This is the main deck inside a serving robot's base. It ties the suspension, the motor drivers and the upper body together. The datum is the robot's axis at the deck's underside; x is sideways and y to the rear, in mm.

1. Below: pillars with M8 threads at (±100, ±130).
2. Above: pillars with M8 threads at (±120, ±110), each pressing with up to 300 N.
3. Suspension posts, M8, under (±144, -10), pushing up with 181 N each.
4. Two motor drivers on top, with M4 screws at (±80, ±55).
5. Motor leads pass up at (±172, 30) through rubber bushes for 30 mm holes.
6. Brackets for the side shells hang below near (±210, ±26), on M4 screws from underneath.
7. A 35 mm equipment rail, 150 long, faces the rear at y = 138, its middle 50 above the underside, on M4 screws at x = ±50.
8. Moving motors come within 6 mm below.

One per robot, 150 a year.

Nearly everything here is a hole in a plane, so I start from 3 mm steel sheet, laser-cut and zinc plated. The body is 328 x 288 mm. Two tapered wings reach out to x = ±222 for the side-shell brackets, and the plate stays narrow where nothing needs it.

The rail wants an upright face. I bend up a flange at the rear edge, 160 mm wide and 72 mm high, rather than add a bracket. Slots 4 mm wide at its ends keep the bend from tearing the sheet.

The upper pillars stand 28 mm from the lower ones, so 300 N bends the deck with 8.5 N m. A strip 50 mm wide would see about 110 MPa, under half the steel's yield.

With only 6 mm to the motors, long screws and loose nuts underneath are out. The M4 screws go into low pressed-in nuts, 2 mm high. These also let one person fit drivers, rail and brackets without holding a nut on the far side.

CAD program (build123d, mm):

```python
"""Second deck."""

import math
from build123d import *

Y = Vector(0, 1, 0)
Z = Vector(0, 0, 1)
SIDES = (1, -1)  # left, right
CLEAR = {3: 3.4, 4: 4.5, 5: 5.5, 6: 6.6, 8: 9}  # clearance holes, ISO 273 medium; a hole of the screw's own size is tapped
CLINCH = {3: (4.2, 6.3, 1.5), 4: (5.4, 7.9, 2)}  # self-clinching nuts: hole, body, height
GA11 = 3.04
PLATE_5 = 4.76
PLATE_8 = 7.94
WALL = 3
TRIM = 0.1  # a trimmed edge stands back by its tolerance
BASE_Z = 15  # lower edge of fenders and bumpers
FLANK_X, FLANK = 170, ((BASE_Z, 100, 65), (120, 108, 67), (220, 122, 70), (310, 122, 70), (390, 110, 63), (450, 90, 51))
CASTOR_H = 70
PLATE_TOP = CASTOR_H + PLATE_8
LOW_PILLAR = 217
LOW_PILLAR_AT = (100, 130)
HIGH_PILLAR_AT = (120, 110)
DECK_T = GA11
DECK2_Z = PLATE_TOP + LOW_PILLAR
DECK2, DECK2_WING, RAIL_Y, RAIL_Z, RAIL_L, RAIL_SCREW_X = (328, 288), (222, 45), 138, 345, 150, 50
BRACKET_W, BRACKET_T, BRACKET_REACH, BRACKET_RISE = 16, PLATE_5, 25, 18  # reach and rise: from the corner to the two holes
FLANK_ANGLES = (14, -14)
DRIVER_X = 80
DRIVER_SCREW_Y = 55
MOTOR_LEADS_AT = (172, 30)
GROMMET_HOLE = 30
SWING_X = 144
SPRING_Y = -10


def row_at(rows, z):
    """Half width and half depth at a height, on the polynomial through the rows."""
    weights = [math.prod((z - q[0]) / (r[0] - q[0]) for q in rows if q is not r) for r in rows]
    return [sum(w * r[i] for w, r in zip(weights, rows)) for i in (1, 2)]


def spot(rows, angle, z, lift=0.0):
    """The tangent plane of a skin at a height and an angle from the front toward +x, lifted along its outward normal."""
    (a, b), (a0, b0), (a1, b1) = row_at(rows, z), row_at(rows, z - 0.5), row_at(rows, z + 0.5)
    s, c = math.sin(math.radians(angle)), math.cos(math.radians(angle))
    normal = Vector(b * s, -a * c, -(a1 - a0) * b * s * s - (b1 - b0) * a * c * c).normalized()
    return Plane(Vector(a * s, -b * c, z) + normal * lift, (a * c, b * s, 0), normal)


def at(point, axis=Z, across=None):
    return Plane(origin=point, x_dir=across, z_dir=axis).location


def corners(x, y):
    return [(i * x, j * y) for j in (-1, 1) for i in SIDES]


def seat(rows, angle, z, lift, half, below, above):
    """The upright plane on which a flat face lies against the inside (lift under 0) or the outside of a skin."""
    middle = spot(rows, angle, z, lift)
    normal = Vector(middle.z_dir.X, middle.z_dir.Y, 0).normalized()
    step = half / (spot(rows, angle + 1, z, lift).origin - middle.origin).length
    gaps = [(spot(rows, angle + i * step, z + h, lift).origin - middle.origin).dot(normal) for i in (-1, 0, 1) for h in (-below, 0, above)]
    foot = Vector(*list(spot(rows, angle, z, -WALL).origin)[:2], z)
    return Plane(foot + normal * ((middle.origin - foot).dot(normal) + (min(gaps) if lift < 0 else max(gaps))), z_dir=normal)


def fixing(rows, angle, level, way, turn=Location(), play=0.0):
    """Where an angle bracket stands (way 1) or hangs (-1) at a level behind a skin, its foot's screw, and the screw through the skin."""
    z, ends = level + way * BRACKET_RISE, (BRACKET_RISE - BRACKET_T, BRACKET_W / 2)
    inside = seat(rows, angle, z, -WALL - play, BRACKET_W / 2, *ends[::way])
    bracket = turn * at(inside.origin - Z * way * BRACKET_RISE, Z * way, inside.z_dir.cross(Z * way))
    return bracket, bracket * Pos(0, -BRACKET_REACH, BRACKET_T), turn * seat(rows, angle, z, TRIM / 2, 3.8, 3.8, 3.8).location


FLANK_AT = [Rot(0, 0, 90 * s) * Pos(0, -FLANK_X, 0) for s in SIDES]
FLANK_FIXINGS = [fixing(FLANK, a, DECK2_Z, -1, turn) for turn in FLANK_AT for a in FLANK_ANGLES]


def plan(places):
    return [(p.position.X, p.position.Y) for p in places]


def holes(d, places, length=40):
    """Holes about the z of each place, as one cutter."""
    with BuildPart() as cutter:
        with Locations(*places):
            Cylinder(d / 2, length)
    return cutter.part


def flange(width, height, t, corner=4):
    """A flange bent up at right angles on an inner radius of 1.2 x its thickness; its outer face lies at y = 0."""
    r = bend_radius(t)
    with BuildPart() as bent:
        with BuildSketch(Plane.YZ):
            with Locations((-r - t, r + t)):
                Circle(r + t)
                Circle(r, mode=Mode.SUBTRACT)
                Rectangle(r + t, r + t, align=(Align.MIN, Align.MAX), mode=Mode.INTERSECT)
            with Locations((0, r + t)):
                Rectangle(t, height - r - t, align=(Align.MAX, Align.MIN))
        extrude(amount=width / 2, both=True)
        fillet(bent.edges().filter_by(Axis.Y).group_by(Axis.Z)[-1], corner)
    return bent.part


def bend_radius(t):
    return round(1.2 * t, 1)


def setback(t):
    return bend_radius(t) + t


def round_holes(*groups):
    """A sketch of holes from (diameter, places)."""
    with BuildSketch() as drilled:
        for d, places in groups:
            with Locations(*places):
                Circle(d / 2)
    return drilled.sketch


root = RAIL_Y - setback(DECK_T)
with BuildPart() as deck:
    with BuildSketch() as outline:
        x, y, (tip, half) = DECK2[0] / 2, DECK2[1] / 2, DECK2_WING
        right = [(x, -y), (x, -half - 60), (tip, -half), (tip, half), (x, half + 60), (x, y)]
        Polygon(*right, *[(-u, -v) for u, v in right], align=None)
        fillet(outline.vertices(), 12)
        with Locations((0, root)):
            Rectangle(RAIL_L + 10, 20, align=(Align.CENTER, Align.MIN), mode=Mode.SUBTRACT)
        with Locations(*[(s * (RAIL_L / 2 + 7), y) for s in SIDES]):  # bend reliefs
            SlotOverall(2 * (y - root + 5), 4, rotation=90, mode=Mode.SUBTRACT)
        add(round_holes((CLEAR[8], corners(*LOW_PILLAR_AT) + corners(*HIGH_PILLAR_AT) + [(s * SWING_X, SPRING_Y) for s in SIDES]),
                        (GROMMET_HOLE, [(s * MOTOR_LEADS_AT[0], MOTOR_LEADS_AT[1]) for s in SIDES]),
                        (CLINCH[4][0], corners(DRIVER_X, DRIVER_SCREW_Y) + plan(f[1] for f in FLANK_FIXINGS))), mode=Mode.SUBTRACT)
    extrude(amount=DECK_T)
    with Locations((0, RAIL_Y, 0)):
        add(flange(RAIL_L + 10, RAIL_Z - DECK2_Z + 22, DECK_T, 8))
    add(holes(CLINCH[4][0], [at((s * RAIL_SCREW_X, RAIL_Y, RAIL_Z - DECK2_Z), Y) for s in SIDES], 10), mode=Mode.SUBTRACT)

result = deck.part
```
